Three circuit boards need a common carrier inside a sealed hull, and the same carrier presses a power converter on to the chassis. The converter is 56 x 117 mm, centred at y = 99, its top 16.2 mm above the chassis; M3 screws go down through it at (±24, 54) and (±24, 144). Two hull ledges at the same height have M3 threads at (±28, 0). The boards stand on 6 mm standoffs, whose centres are at (±20.5, -20.5 and 22.5), (±20.5, 47.5 and 104.5) and (±19.5, 114.5 and 135.5). Cables rise from below at y = 30 to 40, up to 15 mm either side of the middle. The hull's room reaches 32 mm from the middle on its narrower side, and on both sides screw bosses come in to 28.5 mm from the middle at y = 35 and y = 107. The air is dry, the robot gets knocked about, and 100 are built a year.

Everything the tray touches lies at one height, so a flat sheet does the job without a bend. It is 1.5 mm 5052, laser cut, which needs no tool at a hundred a year. The standoffs are pressed into 4.2 mm holes drilled in a jig.

The sheet is 178 mm long and 54 mm wide, and 56 mm over the converter so that it bears on the full width. Only at y = 0 does it grow two rounded ears, 63 mm over all, to reach the ledges; elsewhere the gap to the hull wall stays free for wires, except at the screw bosses, which leave 1.5 mm beside the sheet at y = 35 and 0.5 mm at y = 107. A slot of 44 x 16 mm at y = 35 lets the cables up between two boards with room for their plugs. Four clamp holes and two ear holes, all 3.4 mm, take the screws.

The part in OpenSCAD (millimetres):

```openscad
// Board tray. x and y are the brief's; z = 0 is the tray's underside, 16.2 mm above the chassis.

$fn = 96;

CLEARANCE = 3.4; // M3
STANDOFF_D = 4.2;
TRAY_T = 1.5;
TRAY_HALF = 27;
TRAY_FROM = -26;
TRAY_TO = 152;
TRAY_SCREWS = [[28, 0]];
TRAY_SLOT = [44, 16, 35];
CONVERTER = [56, 117, 16];
CONVERTER_Y = 99;
CONVERTER_SCREWS = [48, 90];
CONTROLLER = [48, 50];
CONTROLLER_Y = 1;
POWER = [48, 64];
POWER_Y = 76;
MODEM = [46, 28];
MODEM_Y = 125;
BOARD_MARGIN = 3.5;
SIDES = [-1, 1];

module corners(size, y = 0) {
    for (i = SIDES, j = SIDES)
        translate([i * size[0] / 2, y + j * size[1] / 2])
            children();
}

module both_sides(points) {
    for (p = points, s = SIDES)
        translate([s * p[0], p[1]])
            children();
}

module board_holes(size, y = 0) {
    corners([for (v = size) v - 2 * BOARD_MARGIN], y)
        circle(d = STANDOFF_D);
}

module rounded_rectangle(width, height, r) {
    offset(r = r)
        square([width - 2 * r, height - 2 * r], center = true);
}

module outline() {
    translate([0, (TRAY_FROM + TRAY_TO) / 2])
        rounded_rectangle(2 * TRAY_HALF, TRAY_TO - TRAY_FROM, 2);
    translate([0, CONVERTER_Y])
        rounded_rectangle(CONVERTER[0], 2 * (TRAY_TO - CONVERTER_Y), 2);
    for (p = TRAY_SCREWS)
        hull()
            both_sides([p])
                circle(d = 7);
}

linear_extrude(TRAY_T)
    difference() {
        outline();
        translate([0, TRAY_SLOT[2]])
            rounded_rectangle(TRAY_SLOT[0], TRAY_SLOT[1], 3);
        both_sides(TRAY_SCREWS)
            circle(d = CLEARANCE);
        corners(CONVERTER_SCREWS, CONVERTER_Y)
            circle(d = CLEARANCE);
        board_holes(CONTROLLER, CONTROLLER_Y);
        board_holes(POWER, POWER_Y);
        board_holes(MODEM, MODEM_Y);
    }
```
